This platform closes the frame of a drivable seated exoskeleton and carries its electrics. Datum: pedestal centre, x forward, y left. Indoors; 20 a year.
- Frame tubes below, 30 wide, centred on y ±337 and x −270/−85/85/430.
- M6 threads in them: y ±337 at x −270/−240/−170/−130/140/405; x −270 at y ±187/±225/±300.
- Pedestal, M8 through bolts: x ±85, y ±28/±85.
- M5 screws. Battery: 320 × 50 about (105,−272.5). Box ends: x −114/349, y ±242.5/±302.5. Charger: x −206/−170, y −308. Electrics: y 272.5 at x −21/31/54/110; y 240.5 at x 187/209; x 150 at y 239.5/305.5; x 198/242 at y 267.5/305.5; x 282 at y 265.5/307.5. Hung below: 28 × 40 about (392,72), and (322,103).
- 22 mm panel switches: (190,−25), (−232,−268).
- Grommets for 28 mm holes: (320,±272.5), (−53,272.5).
- A foot plate starts at x 431.
- People step on it: 1,000 N.

Everything mates in plan, so this is one flat plate, laser cut with all its holes in a single pass. Positions between the devices depend on the cutting program and not on marking out.

Aluminium 6061-T6, 5 mm thick, is set by the foot load. The widest bay lies between the tubes at x 85 and 430, 315 mm face to face. A 1,000 N foot in its middle bends the plate by about 0.18 × 1,000 × 315²/(69,000 × 5³) = 2 mm, which is acceptable underfoot.

The plate is 716 wide, so it covers the side tubes and stands 6 mm past them. It ends at x 429, which leaves a 2 mm joint to the foot plate. Corners have an 8 mm radius.

Holes are clearance only: 6.6 for M6, 9 for M8, 5.5 for M5, 22.3 for the switches. The threads are in the frame and the devices, so the plate needs no tapping.

CAD program (OpenSCAD, mm):

```openscad
// Deck.

$fn = 96;

CLEAR = [[3, 3.4], [4, 4.5], [5, 5.5], [6, 6.6], [8, 9]];  // clearance drills, ISO 273 medium
RIGHT = -1;
LEFT = 1;
DECK_T = 5;
DECK_REAR = -290;
DECK_SEAM = 430;
DECK_W = 716;
DECK_R = 8;
RAIL_Y = 337;
CROSS_X = -270;
DECK_SCREWS_X = [-240, -170, -130, 140, 405];
REAR_SCREWS_Y = [225, 300];
BOX_REAR = -120;
BOX_FRONT = 355;
BOX_Y = 272.5;
END_T = 8;
END_X = [BOX_REAR + 2 + END_T / 2, BOX_FRONT - 2 - END_T / 2];
END_FOOT_Y = [-30, 30];
BATTERY_X = 105;
BATTERY_HOLES = corners(320, 50);
// size, x, y from the middle of the left box
DEVICES = [
    [[70, 60], 5, 0],      // Base controller
    [[74, 74], 82, 0],     // Converter
    [[50, 84], 150, 0],    // Branch fuses
    [[40, 24], 198, -32],  // Precharge relay
    [[40, 56], 198, 14],   // Contactor, second
    [[40, 56], 242, 14],   // Contactor, first
    [[28, 60], 282, 14],   // Fuse holder
];
CHOPPER = [392, 72];
CHOPPER_HOLES = corners(28, 40);
CABLE_CLIP = [322, 103];
DECK_WAYS = [[320, -BOX_Y], [320, BOX_Y], [-53, BOX_Y]];
DECK_WAY_D = 28;
MAIN_SWITCH = [190, -25];
PANEL_HOLE = 22.3;
REAR_STOP = [-232, -268];
CHARGER = [-188, -308];
CHARGER_HOLES = [[-18, 0], [18, 0]];
HANDLE_SPAN = 150;
HANDLE_X = CROSS_X;
HANDLE_Y = RAIL_Y - HANDLE_SPAN / 2;
BEARER_X = 85;
PEDESTAL_BOLTS_Y = [-85, -28, 28, 85];
PEDESTAL_BOLTS = [for (side = [1, -1], y = PEDESTAL_BOLTS_Y) [side * BEARER_X, y]];

END_FEET = [for (x = END_X, side = [RIGHT, LEFT], y = END_FOOT_Y) [x, side * BOX_Y + y]];
BATTERY_SCREWS = moved(BATTERY_HOLES, [BATTERY_X, -BOX_Y]);
DEVICE_SCREWS = [for (d = DEVICES) each moved(device_holes(d[0]), [d[1], BOX_Y + d[2]])];
CHOPPER_SCREWS = concat(moved(CHOPPER_HOLES, CHOPPER), [CABLE_CLIP]);
HANDLE_SCREWS = both_sides([for (side = [-1, 1]) [HANDLE_X, HANDLE_Y + side * HANDLE_SPAN / 2]]);
DECK_SCREWS = both_sides(concat(
    [for (x = DECK_SCREWS_X) [x, RAIL_Y]],
    [for (y = REAR_SCREWS_Y) [CROSS_X, y]]
));

function corners(long, wide) =
    [for (c = [[1, 1], [-1, 1], [-1, -1], [1, -1]]) [c[0] * long / 2, c[1] * wide / 2]];

function both_sides(points) = [for (p = points, side = [1, -1]) [p[0], side * p[1]]];

function clear(d) = lookup(d, CLEAR);

function moved(points, by) = [for (p = points) p + by];

// Two feet, on the longer of its middle lines.
function device_holes(size) =
    [for (side = [1, -1])
        size[0] >= size[1] ? [side * (size[0] / 2 - 9), 0] : [0, side * (size[1] / 2 - 9)]];

module holes(points, d) {
    for (p = points)
        translate(p)
            circle(d = d);
}

module rounded_rectangle(long, wide, r) {
    offset(r = r)
        square([long - 2 * r, wide - 2 * r], center = true);
}

linear_extrude(height = DECK_T)
    difference() {
        translate([(DECK_SEAM - 1 + DECK_REAR) / 2, 0])
            rounded_rectangle(DECK_SEAM - 1 - DECK_REAR, DECK_W, DECK_R);
        holes(concat(DECK_SCREWS, HANDLE_SCREWS), clear(6));
        holes(PEDESTAL_BOLTS, clear(8));
        holes(concat(END_FEET, BATTERY_SCREWS, DEVICE_SCREWS, moved(CHARGER_HOLES, CHARGER)), clear(5));
        holes(CHOPPER_SCREWS, clear(5));
        holes(DECK_WAYS, DECK_WAY_D);
        holes([MAIN_SWITCH, REAR_STOP], PANEL_HOLE);
    }
```
